At each end of a suspension sensor's link, one of these snaps over a 10 mm ball and swivels on it for the life of the car; two a sensor makes 400,000 a year. With the ball's centre as datum, the link's steel tube, 12 × 1 mm, starts at 11 mm, and is dimpled 1.6 mm deep from two sides at 18 mm by punches of 5 mm radius. The ball's neck is 6.5 mm thick at one end of the link and 5.5 mm at the other, and leans from the mouth's axis by about 21° and 25° respectively. The balls may be plated steel or damp nylon. The joint must turn freely from -40 to +105 °C and stay on when a hand pulls with 50 N.

Acetal slides well on steel and nylon, and it is springy enough to snap on and to be stripped off its mould core.

The seat is 10.15 mm, so the joint stays free with plating, swelling or cold shrinkage. The mouth is 9.6 mm, 0.4 mm under the ball. To come off the core, the mouth must stretch by (10.15 - 9.6) / 9.6 = 5.7%, a little over the 5% or so that acetal usually strips from. The first shots must show that it comes off whole and springs back to size; if it doesn't, a mouth of 9.7 mm brings the stretch down to 4.6%, but it is then only 0.3 mm under the ball and holds it less firmly, so the pull-off must be tested with that mouth too. I estimate several hundred newtons to pull the socket off, to be tested. Beyond the mouth a funnel opens to 11.8 mm; it guides the ball in and lets the thicker neck tilt about 26°. A small pocket under the seat holds grease.

The shank is 9.8 mm thick and 15 mm long, with notches that match the tube's dimples. Flutes on both sides and a slot behind the seat keep the sections thin, so that the seat moulds round.

CAD program (OpenSCAD, mm):

```openscad
// Ball socket.

$fn = 96;
eps = 0.01;

TUBE_D = 12;
TUBE_WALL = 1;
TUBE_START = 11;
DIMPLE_X = 18;
DIMPLE_R = 5;
DIMPLE_DEPTH = 1.6;
SOCKET_D = 16.5;
SOCKET_FACE = 4.5;
SOCKET_SEAM = 0.15;
FUNNEL_D = 11.8;
// runs free on a DIN 71803 ball of 10, also when plated, swollen or cold
SEAT_D = 10.15;
MOUTH_D = 9.6;
MOUTH_Z = 2.2;
// holds grease
SUMP_D = 4;
SUMP_DEPTH = 5.5;
SHANK_D = 9.8;
SHANK_END = 26;
FLUTE_W = 2.5;
CORE_X = 7.65;
CORE_L = 7;
CORE_W = 1.7;

outer = SOCKET_D / 2;
rim = SOCKET_D / 2 - 0.6;
mouth = MOUTH_D / 2;
collar = TUBE_D / 2 - 0.2;
shank = SHANK_D / 2;

// Points of an arc about c, from angle a to angle b in n steps.
function arc(c, r, a, b, n = 24) =
    [for (i = [0:n]) c + r * [cos(a + (b - a) * i / n), sin(a + (b - a) * i / n)]];

// Revolves a half section (r, z) about z.
module spin(corners) {
    rotate_extrude() polygon(corners);
}

// The round punches that crimp the tube from both sides.
module dimples(places, grow = 0) {
    z = TUBE_D / 2 - DIMPLE_DEPTH + DIMPLE_R;
    for (x = places, side = [1, -1])
        translate([x, 0, side * z])
            rotate([90, 0, 0])
                cylinder(r = DIMPLE_R + grow, h = 2 * TUBE_D, center = true);
}

// dome, and the band round the mouth, set back at the seam
module dome() {
    fillet = 0.5;
    lean = atan((outer - SOCKET_SEAM - rim) / SOCKET_FACE);
    fillet_x = rim + fillet * tan(lean) - fillet / cos(lean);
    spin(concat(
        arc([0, 0], outer, -90, 0),
        [[outer - SOCKET_SEAM, 0]],
        arc([fillet_x, SOCKET_FACE - fillet], fillet, lean, 90),
        [[0, SOCKET_FACE]]
    ));
}

// collar and shank, along x
module stem() {
    rotate([0, 90, 0])
        spin([[0, 0], [0, SHANK_END], [shank - 0.8, SHANK_END], [shank, SHANK_END - 1.5],
              [shank, TUBE_START], [collar, TUBE_START], [collar, 0]]);
}

// flutes on both sides of the shank, with 1 degree of draft
module flute() {
    flute_l = SHANK_END - TUBE_START - 3;
    grow = outer * tan(1);
    translate([(TUBE_START + SHANK_END - 1) / 2, 0, 1])
        hull()
            for (x = [-1, 1], y = [-1, 1])
                translate([x * (flute_l / 2 - 1), y * (FLUTE_W / 2 - 1), 0])
                    cylinder(r1 = 1, r2 = 1 + grow, h = outer);
}

// core slot, widening downwards with the same draft
module core() {
    core_h = MOUTH_Z + outer;
    grow = core_h * tan(1);
    translate([CORE_X, 0, -outer])
        hull()
            for (side = [-1, 1])
                translate([0, side * (CORE_L - CORE_W) / 2, 0])
                    cylinder(r1 = CORE_W / 2 + grow, r2 = CORE_W / 2, h = core_h);
}

difference() {
    union() {
        dome();
        stem();
    }
    spin([[0, SOCKET_FACE], [rim, SOCKET_FACE], [TUBE_START - 0.2, TUBE_D / 2], [0, TUBE_D / 2]]);
    dimples([DIMPLE_X], TUBE_WALL);

    flute();
    mirror([0, 0, 1]) flute();

    core();

    // seat with its grease pocket, behind a mouth that snaps over the ball
    sphere(d = SEAT_D);
    translate([0, 0, -SUMP_DEPTH]) cylinder(d = SUMP_D, h = SUMP_DEPTH);
    spin([[0, 0], [mouth, 0], [mouth, MOUTH_Z], [FUNNEL_D / 2, SOCKET_FACE],
          [FUNNEL_D / 2, SOCKET_FACE + eps], [0, SOCKET_FACE + eps]]);
}
```
